- Job: drives the hollow input shaft of a robot's forearm-roll reducer by a toothed belt.
- Belt: HTD 5M, 9 mm wide, 340 long. The motor pulley has 30 teeth and stands 68.1 mm from the reducer's axis. Its two flanges keep the belt on.
- Datum: the input shaft's end face, 69 mm across, with six M3 threads on a 62 mm circle. The belt's middle runs 37 mm behind it.
- A cable liner, 51.8 mm outside, passes through and must not be touched.
- 3,580 rpm, 2 N m at peak.
- Screws can be reached only from behind.
- 400 of these are needed a year.

Belt length and centres give 50 teeth. The hard part is the 37 mm between belt and shaft, with a liner in the way, so the pulley becomes a cup. Its toothed rim sits at the rear, a 73 mm sleeve reaches forward, and a 6 mm web lies on the shaft's end.

The inside is bored to 68.6, which lets the M3 heads and their key in from behind and leaves 2.7 under the belt grooves. The web keeps a 55 bore, 1.6 clear of the liner all round. A 3 mm deep rim fits over the shaft's end and centres the pulley.

2 N m is only 50 N at the belt, so aluminium with about 2 mm of sleeve wall is enough, and it keeps the spinning mass low. It is turned in one piece, and the grooves are milled.

The part in CadQuery (millimetres):

```python
"""J4 pulley."""

import math
import cadquery as cq

PILOT_PLAY = 0.04  # on the diameter of a pilot: half is added to the pulley's bore, half taken off the shaft
CLEARANCE = {3: 3.4, 4: 4.5, 5: 5.5, 6: 6.6, 8: 9, 10: 11, 12: 13.5}  # ISO 273 medium


def polar(radius, angle):
    return radius * math.cos(math.radians(angle)), radius * math.sin(math.radians(angle))


# strain wave, large-bore size 32
WAVE_J4_DEPTH = 28
WAVE_J4_BORE = 55
WAVE_J4_INPUT = (69, 62)  # input end and its bolt circle
WAVE_INPUT_OUT = 7
BELT_PITCH = 5
BELT_LAND = 0.57
GROOVE_R, GROOVE_DEPTH, GROOVE_FLANK, GROOVE_TIP = 1.6, 2.2, 6, 0.48  # ISO 13050 H5M groove: bottom radius, depth, flank angle, tip radius
PULLEY_FACE = 11
J4_TEETH = 50
J4_SEAT_X = 261
J4_BELT_X = 189


def pulley_rim(teeth):
    return teeth * BELT_PITCH / math.tau - BELT_LAND


def pulley_outline(teeth, z):
    """The rim of an HTD 5M pulley, with a groove on +x."""
    rim, flank_angle, step = pulley_rim(teeth), math.radians(GROOVE_FLANK), 360 / teeth
    bottom = cq.Vector(rim - GROOVE_DEPTH + GROOVE_R, 0)
    across = cq.Vector(-math.sin(flank_angle), math.cos(flank_angle))
    corner = GROOVE_FLANK + math.degrees(math.asin((GROOVE_R + GROOVE_TIP - bottom.x * math.sin(flank_angle)) / (rim - GROOVE_TIP)))
    tip, outward = cq.Vector(*polar(rim - GROOVE_TIP, corner)), cq.Vector(*polar(1, corner))
    half = [
        bottom + across * GROOVE_R,
        tip - across * GROOVE_TIP,
        tip + (outward - across).normalized() * GROOVE_TIP,
        tip + outward * GROOVE_TIP,
    ]
    half = [(p.x, p.y) for p in half]
    other = [(x, -y) for x, y in half]

    def at(point, angle):
        x, y = point
        return polar(math.hypot(x, y), math.degrees(math.atan2(y, x)) + angle)

    wire = cq.Workplane("XY", origin=(0, 0, z)).moveTo(*other[3])
    for k in range(teeth):
        a = k * step
        wire = (
            wire.threePointArc(at(other[2], a), at(other[1], a))
            .lineTo(*at(other[0], a))
            .threePointArc(polar(rim - GROOVE_DEPTH, a), at(half[0], a))
            .lineTo(*at(half[1], a))
            .threePointArc(at(half[2], a), at(half[3], a))
            .threePointArc(polar(rim, a + step / 2), at(other[3], a + step))
        )
    return wire.close()


HALF_FACE = PULLEY_FACE / 2
J4_PULLEY_SEAT = J4_SEAT_X - WAVE_J4_DEPTH - WAVE_INPUT_OUT - J4_BELT_X
J4_PULLEY_WEB = 6
J4_PULLEY_HUB = 73
J4_PULLEY_END = J4_PULLEY_SEAT + 3
CHAMFER = 0.3

# A pulley that sits on a strain wave unit's input end: belt on z = 0, the unit above it.
hub = (
    cq.Workplane("XY")
    .circle(J4_PULLEY_HUB / 2)
    .extrude(J4_PULLEY_END)
    .faces(">Z")
    .edges()
    .chamfer(CHAMFER)
)

# Well, bore and pilot, with their chamfers
pilot = WAVE_J4_INPUT[0] / 2 + PILOT_PLAY / 4
well = WAVE_J4_INPUT[1] / 2 + 3.3
bore = WAVE_J4_BORE / 2
web_bottom = J4_PULLEY_SEAT - J4_PULLEY_WEB
inside = (
    cq.Workplane("XZ")
    .polyline([
        (0, -HALF_FACE),
        (well + CHAMFER, -HALF_FACE),
        (well, -HALF_FACE + CHAMFER),
        (well, web_bottom),
        (bore + CHAMFER, web_bottom),
        (bore, web_bottom + CHAMFER),
        (bore, J4_PULLEY_SEAT - CHAMFER),
        (bore + CHAMFER, J4_PULLEY_SEAT),
        (pilot, J4_PULLEY_SEAT),
        (pilot, J4_PULLEY_END - CHAMFER),
        (pilot + CHAMFER, J4_PULLEY_END),
        (0, J4_PULLEY_END),
    ])
    .close()
    .revolve(360, (0, 0, 0), (0, 1, 0))
)

pulley = pulley_outline(J4_TEETH, -HALF_FACE).extrude(PULLEY_FACE).union(hub).cut(inside)

# Screw holes through the web
result = (
    pulley.copyWorkplane(cq.Workplane("XY", origin=(0, 0, J4_PULLEY_SEAT)))
    .polarArray(WAVE_J4_INPUT[1] / 2, 0, 360, 6)
    .hole(CLEARANCE[3])
)
```
